The two-blade rotor hub of an unmanned helicopter rocks on a cross pin. One of these parts carries the hub at each end of the pin.

Distances are from the mast's axis, along the pin:
- The steel post that holds the pin has flat faces at 15 mm.
- The hub's cheek has a 20 mm bore and an outer face at 34 mm. That face is 38 mm across and may be tapped.
- The hardened pin is 12 mm thick, ground to m6, and ends at 40 mm.

What it must do:
- Carry its share of 210 N m of rotor torque and 1,200 N of lift.
- Allow 9° of rocking each way, once a turn at 932 rpm.
- Limit the hub's end play to 0.2 mm in all.
- Stop the pin from working out.
- Keep rain out and allow regreasing.

Yearly need: 80.

The pin must be held in and kept greased, so I make the bush a closed cap. It is turned from phosphor bronze, because its inner end rubs on the steel post. That end stops at 15.1 mm, which gives 0.1 mm of play a side.

A bought lined sleeve, 12 × 14 × 20 mm, presses into a blind seat bored to 14 H7. Its middle lies 26.9 mm from the mast, so torque loads it with 210 / 0.0538 = 3.9 kN, or 16 MPa over 12 × 20 mm. The seat runs 1.8 mm further inward to take an O-ring.

The seat is no tighter than 14 H7, because the sleeve is oversize outside and holds in that. Its bore is 12.04 mm in a 14 mm seat, which clears an m6 pin of up to 12.018 mm by 0.022 mm. In a 13.97 mm seat it would close to about 12.01 mm, and the pin could bind in it.

The blind floor stands 0.3 mm beyond the pin's end, so the pin cannot leave. A tapped M4 hole through the 4 mm end wall takes the grease screw.

The 19.98 mm body fits the hub's bore. A flange 38 mm across and 4 mm thick takes three M4 screws.

The part in FreeCAD (millimetres):

```python
"""Teeter bush. z = 0 is the outer face of the hub's cheek, 34 mm from the mast's axis; z points outward along the pin."""

import FreeCAD as App
import Part
from FreeCAD import Vector
from math import cos, radians, sin

CLEAR = {3: 3.4, 4: 4.5, 5: 5.5, 6: 6.6, 8: 9, 10: 11, 12: 13}
Z = Vector(0, 0, 1)


def circle_of(radius, count, first=0, z=0):
    return [Vector(radius * cos(a), radius * sin(a), z) for a in (radians(first + 360 * k / count) for k in range(count))]


def chamfered(points):
    """The corners of a half section (r, z), each with its chamfer as a third number."""
    corners = []
    for before, point, after in zip([points[-1], *points], points, [*points[1:], points[0]]):
        corner = Vector(point[0], 0, point[1])
        if len(point) > 2:
            for p in (before, after):
                direction = (Vector(p[0], 0, p[1]) - corner).normalize()
                corners.append(corner + direction * point[2])
        else:
            corners.append(corner)
    return corners


def section(points):
    """A half section to revolve about z."""
    corners = chamfered(points)
    return Part.Face(Part.makePolygon([*corners, corners[0]]))


POST_FLATS = 30
TEETER_PIN = 12
HUB_Y = 34
TEETER_BUSH = 20
TEETER_SCREWS = circle_of(14.5, 3, 90)
TEETER_PLAY = 0.2  # the hub's end play on its pin, between the bushes and the post's thrust faces
TEETER_REACH = HUB_Y - (POST_FLATS + TEETER_PLAY) / 2
TEETER_PIN_L = 80
TEETER_LINER = (TEETER_PIN + 0.04, 14, 20)
TEETER_CAP = 4
TEETER_FLOOR = TEETER_PIN_L / 2 + 0.3 - HUB_Y
TEETER_SEAT = TEETER_LINER[1] / 2  # bored to 14 H7: the bought sleeve is oversize outside, and a tighter seat would close its bore onto the pin
TEETER_BUSH_SECTION = [(TEETER_SEAT, -TEETER_REACH, 0.3), (TEETER_BUSH / 2 - 0.01, -TEETER_REACH, 0.5), (TEETER_BUSH / 2 - 0.01, 0), (19, 0), (19, 4, 1), (9.5, 4), (9.5, TEETER_FLOOR + TEETER_CAP, 1),
                       (0, TEETER_FLOOR + TEETER_CAP), (0, TEETER_FLOOR), (TEETER_SEAT, TEETER_FLOOR)]


def make_teeter_bush():
    bush = section(TEETER_BUSH_SECTION).revolve(Vector(0, 0, 0), Z, 360)
    holes = [Part.makeCylinder(CLEAR[4] / 2, 4, p) for p in TEETER_SCREWS]
    holes.append(Part.makeCylinder(4 / 2, TEETER_CAP, Vector(0, 0, TEETER_FLOOR)))  # M4, tapped through
    return bush.cut(holes)


result = make_teeter_bush()
Part.show(result)
```
